The rotating shell of an outrunner motor, 800 a year at eight per drone. Heights run from the motor's mounting face.

Inside stands a stator with coils up to 29.5 mm high and 37 mm from the axis; its bearing housing also ends at 29.5. A fixed flange, 79 mm across, has its top at 4. A steel magnet ring, 83.3 mm outside, must sit from 9 to 27. The shaft has a 15.04 mm seat for this piece, and a 19 mm head whose underside is at 36. A propeller yoke bolts to the face at 36 with four M3 screws at x ±8, y ±14, which reach 5 mm past it.

It turns at up to 4,400 rpm and passes on 5.7 N m and 150 N of thrust. Cooling air enters through six slots in the fixed flange and must get out near the yoke, but spray mustn't fall in from above. Two of a drone's eight motors stand upright. Six hang upside down, with the propeller below and the thrust toward the mounting face: four under closed pods at the arms' tips, and two inboard, in the open under an arm.

Running true matters most at 4,400 rpm, so magnet seat, shaft bore and top face are turned, in 6061. The magnets bring their own steel ring, so the shell needn't be magnetic.

The skirt is 86 mm outside with an 83.4 mm seat, which leaves a 1.3 mm wall. A shoulder at 27 sets the magnet ring's height, and the skirt ends 0.5 mm above the fixed flange. The 15.00 mm bore is a 0.04 mm press on the shaft. In a hanging motor the thrust pushes the shell away from the shaft's head, so the press alone takes the 150 N; it grips with about 2.5 kN at a friction of 0.1.

The middle, 42 mm across, is 5.5 mm thick and gives the M3 screws 5 mm of thread. Beyond it the crown is 2 mm and closed, so nothing falls into the two upright motors. Ten slots, 2.5 mm high, are milled into its rim from the side with a 20 mm cutter, and throw the air outward. They lie level with the crown's inner face, so they also drain a hanging motor.

In the six hanging motors the crown is lowest and keeps nothing out. The pods cover four of them, but in the two inboard ones spray would fall in through the flange's air slots and the 2.2 mm ring gap between flange and skirt. The shell lies below both and can't cover them, so the designer of the 20 mm spacer between arm and motor is asked for a rim round its top, 90 mm across and 1.5 mm thick. It reaches 2 mm past the skirt all round, and leaves 20 mm above the flange for air and the motor's leads. It keeps out what falls from above; spray that wind drives in from the side can still reach the gap. Until the spacer has this rim, the two inboard motors miss the need. The shell is the same in all eight motors.

The part in build123d (millimetres):

```python
"""Motor bell."""

from collections import namedtuple
from build123d import *

STATOR_Z = 9
STATOR_H = 18
BELL_R, BELL_FROM, BELL_FLOOR, BELL_TOP, RING_R = 43, 4.5, 30.5, 36, 41.7
CROWN_R, CROWN_T, CROWN_FROM, CROWN_VENTS, CROWN_SAW_D, CROWN_VENT_R = 40, 2, 31.5, 10, 20, 35.5  # the crown is shut, and throws the air out through slots in its rim
SHAFT_SEAT_D = 15
YOKE_SCREWS = [(x, y) for x in (-8, 8) for y in (-14, 14)]
CUT = Mode.SUBTRACT
Z = Vector(0, 0, 1)
Bore = namedtuple("Bore", "at along d depth kind blind", defaults=("drill", False))


def turned(profile, mode=Mode.ADD, at=Plane.XY):
    """Revolves the (radius, z) corners about the plane's z."""
    face = Face(Wire.make_polygon([(r, 0, z) for r, z in profile]))
    add(at.location * Solid.revolve(face, 360, Axis.Z), mode=mode)


def drilled(bores):
    add([Solid.make_cylinder(b.d / 2, b.depth, Plane(b.at, z_dir=b.along)) for b in bores], mode=CUT)


BELL_OUTSIDE = [(CROWN_R, BELL_TOP), (CROWN_R, CROWN_FROM), (BELL_R - 0.5, CROWN_FROM), (BELL_R, CROWN_FROM - 0.5), (BELL_R, BELL_FROM)]
BELL_INSIDE = [(RING_R + 0.4, BELL_FROM), (RING_R, BELL_FROM + 0.4), (RING_R, STATOR_Z + STATOR_H), (RING_R - 2.5, STATOR_Z + STATOR_H), (RING_R - 2.5, BELL_FLOOR - 1.2),
               (CROWN_R - CROWN_T, BELL_FLOOR), (SHAFT_SEAT_D / 2, BELL_FLOOR), (SHAFT_SEAT_D / 2, BELL_TOP)]
BELL_HUB_R, BELL_CEILING, CROWN_SAW_R = 21, BELL_TOP - CROWN_T, CROWN_VENT_R + CROWN_SAW_D / 2
BELL_BORES = [Bore((x, y, BELL_TOP), -Z, 3, BELL_TOP - BELL_FLOOR, "tap") for x, y in YOKE_SCREWS]

with BuildPart() as bell:
    turned(BELL_OUTSIDE + BELL_INSIDE)
    with BuildSketch(Plane.XY.offset(BELL_FLOOR)):
        Circle(CROWN_R - CROWN_T)
        Circle(BELL_HUB_R, mode=CUT)
    extrude(amount=BELL_CEILING - BELL_FLOOR, mode=CUT)
    with BuildSketch(Plane.XY.offset(CROWN_FROM)):
        with PolarLocations(CROWN_SAW_R, CROWN_VENTS):
            Circle(CROWN_SAW_D / 2)
    extrude(amount=BELL_CEILING - CROWN_FROM, mode=CUT)
    drilled(BELL_BORES)

result = bell.part
```
